A video antenna with a 9.5 mm round base has to be carried behind the battery of a quadcopter, and to give way in a crash. Take as datum the midpoint between two rear posts, at the underside of the roof plate they support. The posts are 24.2 mm apart, hexagonal, 4.7 mm across flats with flats facing fore and aft, and free for 20 mm below the roof, whose rear edge lies at most 3.9 mm behind their centres. Nothing may stand more than 38 mm above the datum. The antenna's thin lead comes from below and needs protection. Owners should be able to fit it before the roof goes on and shift its height by hand, without tools. The load is the antenna's own weight and knocks. Plan 1,000 a year.

Soft TPU bends in a crash and can also do the gripping, so no screws are needed. Two sleeves, 7.5 mm high, push over the posts. Their bores are 4.5 x 5.2 mm, smaller than the hexagon's 4.7 mm flats and 5.43 mm corners, so they hold by stretch and can still slide 12.5 mm.

An 8 mm stalk leans back 44 degrees, which takes the antenna behind the battery and keeps the top about 30 mm above the datum. Its cup narrows from 9.8 to 9 mm over 11.5 mm, so a 9.5 mm base wedges in. The lead runs up inside the stalk. The piece is moulded with the stalk lying in the parting, and a slide along it forms cup and bore. The sleeve bores are four-sided with ramps, so the mould halves can form them.

The model, in build123d:

```python
"""Antenna mount. The origin lies where the stalk's axis crosses the line between the posts: 7.2 mm below the brief's datum, with the sleeves up against the roof. +x points aft, +z up."""

import math
from build123d import *

DRAFT = 1  # degrees, along the stalk's bore
SLOPE = math.tan(math.radians(DRAFT))
MAIN_T = 2
FRONT_STANDOFF_L = 26
LOWER_Z = 4
ARM_Z = LOWER_Z + MAIN_T
TOP_Z = ARM_Z + FRONT_STANDOFF_L
LEAD_IN = 0.3
STANDOFF_Y = 12.1
STALK_LEAN, STALK_Z = 44, 24.8  # degrees from upright; height of the origin over the floor, as TOP_Z is that of the roof's underside
STALK_D, STALK_BORE_D, CUP_D = 8, 3.8, 13.6
CUP_BORE_D, CUP_RIM_R, CUP_LIP_R = 9.8, 1, 0.5
NECK_AT, CUP_AT, MOUTH_AT = 28.5, 33.5, 45.5
SLEEVE_D, SLEEVE_H, SLEEVE_EDGE_R = 9, 7.5, 0.8
GRIP_X, GRIP_Y, RAMP_L, RAMP_H = 4.5, 5.2, 2, 1.8
SLEEVE_BORE = [(GRIP_X / 2 + RAMP_L, -SLEEVE_H / 2), (GRIP_X / 2, RAMP_H - SLEEVE_H / 2), (GRIP_X / 2, SLEEVE_H / 2)]  # its back wall, from the sleeve's middle
SLEEVES, SLEEVE_Z = [(0, -STANDOFF_Y), (0, STANDOFF_Y)], TOP_Z - STALK_Z - SLEEVE_H
BOW_DEPTH, BOW_HALF = 5.9, 8.6  # the open bow between the sleeves
YOKE = [(0.5, 3.4, 0, 31.6, 7.1, 2), (4.5, 3.7, 8, 25, 6.8, 3), (6.9, 6.9, 30, 13.6, 7.6, 3.4), (9, 9.3, 46, 8.7, 7.8, 3.7), (11.6, 12, 46, 7.6, 7.5, 3.6)]
STALK_FROM = 8
STALK_AXIS = Axis((0, 0, 0), (math.sin(math.radians(STALK_LEAN)), 0, math.cos(math.radians(STALK_LEAN))))
STALK_SECTION = Plane.XZ.rotated((0, STALK_LEAN, 0))  # x out from the stalk's axis, y along it
CUP_FLOOR_D, CUP_FLOOR_AT, FUNNEL_L = 9, 34, 4  # the cup narrows toward its floor, and stretches over an antenna's base of 9.3 to 10
STALK_HOLLOW = [(0, 0), (STALK_BORE_D / 2 - STALK_FROM * SLOPE, 0), (STALK_BORE_D / 2 + (CUP_FLOOR_AT - FUNNEL_L - STALK_FROM) * SLOPE, CUP_FLOOR_AT - FUNNEL_L),
                (CUP_FLOOR_D / 2, CUP_FLOOR_AT), (CUP_BORE_D / 2, MOUTH_AT), (CUP_D, MOUTH_AT), (0, MOUTH_AT + CUP_D)]


def outline(corners):
    """A face through corners (x, y, radius)."""
    with BuildSketch(mode=Mode.PRIVATE) as shape:
        with BuildLine():
            Polyline([c[:2] for c in corners], close=True)
        make_face()
        for x, y, r in corners:
            if r:
                fillet(shape.vertices().sort_by_distance((x, y, 0))[0], r)
    return shape.sketch


with BuildPart() as mount:
    for x, z, pitch, width, depth, corner in YOKE:
        with BuildSketch(Pos(x, 0, z) * Rot(0, 90 - pitch, 0)):
            RectangleRounded(depth, width, corner)
    loft()
    with BuildSketch(STALK_SECTION):
        with BuildLine():
            Polyline((0, STALK_FROM), (STALK_D / 2 - 1, STALK_FROM), (STALK_D / 2, STALK_FROM + 3), (STALK_D / 2, NECK_AT),
                     (CUP_D / 2, CUP_AT), (CUP_D / 2, MOUTH_AT), (0, MOUTH_AT), close=True)
        profile = make_face()
        for corner, radius in (((STALK_D / 2, NECK_AT), 6), ((CUP_D / 2, CUP_AT), 3), ((CUP_D / 2, MOUTH_AT), CUP_RIM_R)):
            profile = fillet(profile.vertices().sort_by_distance(corner)[0], radius)
    revolve(axis=STALK_AXIS)
    with BuildSketch():
        Ellipse(BOW_DEPTH, BOW_HALF)
    extrude(amount=MOUTH_AT / 2, both=True, mode=Mode.SUBTRACT)
    with BuildPart(Plane.XY.offset(SLEEVE_Z)) as sleeves:
        with Locations(SLEEVES):
            Cylinder(SLEEVE_D / 2, SLEEVE_H, align=(Align.CENTER, Align.CENTER, Align.MIN))
        fillet(sleeves.edges().filter_by(GeomType.CIRCLE), SLEEVE_EDGE_R)
    for _, y in SLEEVES:
        with BuildSketch(Plane.XZ.offset(y)), Locations((0, SLEEVE_Z + SLEEVE_H / 2)):
            Polygon(*SLEEVE_BORE, *[(-x, -z) for x, z in SLEEVE_BORE], align=None)
        extrude(amount=GRIP_Y / 2, both=True, mode=Mode.SUBTRACT)
    with BuildSketch(Plane.XY.offset(SLEEVE_Z)), Locations(SLEEVES):
        Rectangle(GRIP_X + 2 * LEAD_IN, GRIP_Y + 2 * LEAD_IN)
    extrude(amount=2 * LEAD_IN, taper=45, mode=Mode.SUBTRACT)
    with BuildSketch(STALK_SECTION):  # the cup, and the way for the coaxial lead
        add(outline([(r, along, CUP_LIP_R * (r == CUP_BORE_D / 2)) for r, along in STALK_HOLLOW]))
    revolve(axis=STALK_AXIS, mode=Mode.SUBTRACT)

result = mount.part
```
